At the end of a robot joint's hollow motor shaft, one part must carry the motor's magnetic ring and steady a cable tube that turns inside the shaft at another speed.

Datum: the shaft's end face, outward positive.
- The shaft's seat is 23.54 mm in diameter, its bore 20 mm. Its end has a 0.3 mm chamfer.
- A brake wheel with a 30 mm hub ends at -3.3. It must be kept from wandering off, yet be free to slip.
- The tube is 18 mm outside, and 17 mm from +1.2 outward. Its bearing, 17 x 23 x 4, lies from +1.2 to +5.2 and must be free to float lengthwise.
- The motor's ring, 38 mm bore and 46 mm outside, has its lower face at +5.3. A reader stands 0.7 mm above the ring.
- The tube carries a second ring, 35 mm across, from +5.7 to +7.2.
- Keep 0.5 mm from anything that turns with the tube, except the bearing's seat.
- Up to 3,030 rpm; 900 a year.

Two rings at different speeds sit almost in one plane, so this part is a stepped cup, turned from aluminium to keep the spinning mass low.

Its 23.5 mm bore is 0.04 mm tight on the shaft and grips over 2.6 mm, between the chamfers at its mouth and on the shaft's end. A lip 0.7 mm thick then meets the shaft's end and fixes the height of everything above. The lower face stops 0.1 mm over the brake wheel, which holds the wheel square but lets it slip.

Above the lip is a 23 mm seat for the tube's bearing. It is bored to H7, a sliding fit, and its floor is 0.5 mm below the bearing, so the bearing can float.

A shelf 46 mm across carries the motor's ring, centred by a collar 1 mm high and 0.1 mm smaller than the ring's bore, the gap for adhesive. Inside the collar a 36 mm recess clears the second ring by 0.5 mm all round.

Seat, shelf and collar are turned in one clamping, because their runout goes straight into the reading. The shaft's bore needs a second one from below. The ring turns about that bore, so the shelf's 46 mm edge is turned in the first clamping too, and in the second, soft jaws bored in place hold the part by that edge and the shelf.

The model, in FreeCAD:

```python
"""Large encoder hub. Pressed on the shaft's end: it keeps the brake's star wheel square, carries the motor's ring, and steadies the cable tube through a floating bearing.
z points outward; the shaft's end face lies at z = 9.3 (SHAFT_TOP)."""

import FreeCAD as App
import Part
from FreeCAD import Vector


class LARGE:
    bearing = (25, 37, 7)
    shaft_bore = 20
    tube_bearing = (17, 23, 4)
    star_hub = 15
    motor_ring = (19, 23)
    output_ring = 17.5


BOND_GAP = 0.05
HUB_Z = 6.1
SHAFT_TOP = 9.3
TUBE_BEARING_Z = 10.5
RING_Z = 15
MOTOR_RING_Z, HUB_GAP = 14.6, 0.5  # the ring runs 0.7 under its reader; the hub runs so far from all that the cable tube carries


def turned(points):
    """Revolves (radius, z) points about z; a third number chamfers that corner."""
    path = []
    for before, p, after in zip([points[-1], *points], points, [*points[1:], points[0]]):
        corner = Vector(p[0], 0, p[1])
        if len(p) > 2:
            for q in (before, after):
                path.append(corner + (Vector(q[0], 0, q[1]) - corner).normalize() * p[2])
        else:
            path.append(corner)
    profile = Part.Face(Part.makePolygon([*path, path[0]]))
    return profile.revolve(Vector(0, 0, 0), Vector(0, 0, 1), 360)


def star_seat(j):
    return j.bearing[0] / 2 - 0.75


j = LARGE

bore, seat, (inner, outer) = star_seat(j), j.tube_bearing[1] / 2, j.motor_ring
rim, lip, floor, pocket = inner - BOND_GAP, j.shaft_bore / 2 + 0.4, TUBE_BEARING_Z - HUB_GAP, RING_Z - HUB_GAP
part = turned([(bore, HUB_Z, 0.3), (j.star_hub, HUB_Z, 0.3), (j.star_hub, RING_Z - 2.5), (outer, RING_Z - 2.5, 0.3), (outer, MOTOR_RING_Z), (rim, MOTOR_RING_Z), (rim, MOTOR_RING_Z + 1),
               (j.output_ring + 0.5, MOTOR_RING_Z + 1), (j.output_ring + 0.5, pocket), (seat, pocket, 0.3), (seat, floor), (lip, floor), (lip, SHAFT_TOP), (bore, SHAFT_TOP)])

result = part
Part.show(result)
```
